A flywheel spins inside a plastic drum, and people may lean on the drum's lid with 120 N. The drum's floor is too soft to carry that. Design the piece that takes the load from the lid's posts to the cradle; one a year.

Datum is the top of the floor, on the flywheel's axis. Eight hexagon posts, 7 mm across flats with M4 threads, stand evenly at radius 137; their screws come from below. The drum's wall begins at radius 143.5. A bearing housing with a 66 mm flange comes up through the middle. Under the 3 mm floor lies a cradle plate, 60 x 112 mm, with M4 threads at ±23 and ±38 mm. The flywheel's rim turns 12 mm above datum.

In the worst case the whole push lands on one post. The flywheel's top turns 6 mm below the lid, so the lid's edge may then sink by less than 6 mm.

Only the posts and the middle need metal, so I cut a star with eight arms instead of a disc: 5 mm 6061, laser-cut and flat. That leaves 7 mm below the rim.

One post with 120 N bends its arm over 82 mm, from radius 137 to the hub at 55: 9.8 N m. The arm is 18 mm wide at its root, so the stress is 9,840 / (18 x 5² / 6) = 131 MPa, about half of what the alloy stands. I estimate that the tip sinks by about 3 mm, hub included, which is to be tested. Towards the tip the moment fades, and the arm tapers to 10 mm.

The hub is a ring with a 66.4 mm bore round the bearing flange. Four holes clamp it through the floor to the cradle plate. The arms end at radius 142, just inside the wall, and run into the hub with 6 mm fillets.

CAD program (build123d, mm):

```python
"""Drum spider."""

import math
from build123d import *

CLEAR = {2: 2.4, 2.5: 2.9, 3: 3.4, 4: 4.5, 5: 5.5, 6: 6.6, 8: 8.4}
FLOOR_BOLTS = (46, 76)
CARTRIDGE_FLANGE_D = 66
SPIDER_T, SPIDER_HUB_R, SPIDER_ARM_W = 5, 55, (18, 10)
DRUM_POSTS = 8
DRUM_POST_R = 137
SIDES = (-1, 1)


def polar(r, angle):
    return r * math.cos(math.radians(angle)), r * math.sin(math.radians(angle))


def circle_of(r, count, first=0):
    return [polar(r, first + k * 360 / count) for k in range(count)]


def corners(size, at=(0, 0)):
    return [(at[0] + i * size[0] / 2, at[1] + j * size[1] / 2) for i in SIDES for j in SIDES]


def outline(points, radius=0):
    """A plate's outline with its corners rounded."""
    with BuildSketch() as plate:
        with BuildLine():
            Polyline(points, close=True)
        make_face()
        if radius:
            fillet(plate.vertices(), radius)
    face = plate.face()
    return face if face.normal_at().Z > 0 else -face


root, tip = (w / 2 for w in SPIDER_ARM_W)
start = math.sqrt(SPIDER_HUB_R ** 2 - root ** 2)
with BuildPart() as part:
    with BuildSketch() as plate:
        Circle(SPIDER_HUB_R)
        with PolarLocations(0, DRUM_POSTS):
            add(outline([(0, -root), (start, -root), (DRUM_POST_R, -tip), (DRUM_POST_R + tip, -tip), (DRUM_POST_R + tip, tip), (DRUM_POST_R, tip), (start, root), (0, root)]))
        fillet(plate.vertices().filter_by(lambda v: abs(math.hypot(v.X, v.Y) - SPIDER_HUB_R) < 0.01), 6)
        fillet(plate.vertices().filter_by(lambda v: math.hypot(v.X, v.Y) > DRUM_POST_R + tip), 3)
    extrude(amount=SPIDER_T)
    Hole((CARTRIDGE_FLANGE_D + 0.4) / 2)
    with Locations(circle_of(DRUM_POST_R, DRUM_POSTS) + corners(FLOOR_BOLTS)):
        Hole(CLEAR[4] / 2)

result = part.part
```
